- Holds the rubber blade of a floating squeegee, 1,220 mm wide, against its sheet-metal carrier.
- The blade is 4 mm EPDM and must stay straight along its whole width.
- M4 fasteners pass carrier and blade in one row. Measured from the middle, they are at 0 and, on both sides, at 105, 210, 236, 284, 310, 450 and 590 mm.
- The carrier's flat is 34 mm deep, and the row lies 19 mm below its upper bend.
- The squeegee presses on the glass by weight alone and needs at least 10 N a metre. Its other pieces give about 7.
- This part hangs at 0.87 of the blade edge's distance from the pivot.
- Wet, and rinsed with hard water.
- One a robot, 60 a year.

The strip has two jobs, clamping and weight, and the second decides the material. At 1,220 x 20 x 4 mm it weighs 0.77 kg in steel, which adds 7.5 x 0.87 / 1.22 = 5.4 N a metre and brings the blade to about 12. The same strip in aluminium would add under 2 and leave it short of 10.

Stainless 304 stands the water. Standard 20 x 4 flat bar needs only sawing and drilling, and a jig keeps the fifteen holes in line with the blade's and the carrier's. They are 4.5 mm, for M4 with a little play.

The widest space between fasteners is 140 mm, and a 4 mm thick strip bridges that and keeps the rubber pressed between them. The holes run along its middle, so it does not tip. At 20 mm wide it stays within the carrier's flat.

The part in build123d (millimetres):

```python
"""Clamp strip. Clamps the blade; in steel, so that the floating squeegee presses with at least 10 N a metre"""

from build123d import *

CLEAR = {3: 3.4, 4: 4.5, 5: 5.5, 6: 6.6, 8: 9}
FRAME_IN, FRAME_T = 256, 8
FRAME_MID = FRAME_IN + FRAME_T / 2
CARRIER_Y = 610
STRIP_T = 4
STRIP_W = 20
BLADE_ROW = 19
RIVET_COLUMNS = (24, 50)
BLADE_SCREWS_Y = [s * FRAME_MID + k * c for s in (-1, 1) for k in (-1, 1) for c in RIVET_COLUMNS]
BLADE_STUDS_Y = (-590, -450, -105, 0, 105, 450, 590)  # flush outside
start = BLADE_ROW - STRIP_W / 2
end = BLADE_ROW + STRIP_W / 2
t = STRIP_T

with BuildPart() as strip:
    with BuildSketch():
        with Locations(((start + end) / 2, 0)):
            Rectangle(end - start, 2 * CARRIER_Y)
        with Locations(*[(BLADE_ROW, y) for y in (*BLADE_SCREWS_Y, *BLADE_STUDS_Y)]):
            Circle(CLEAR[4] / 2, mode=Mode.SUBTRACT)
    extrude(amount=t)

result = strip.part
```
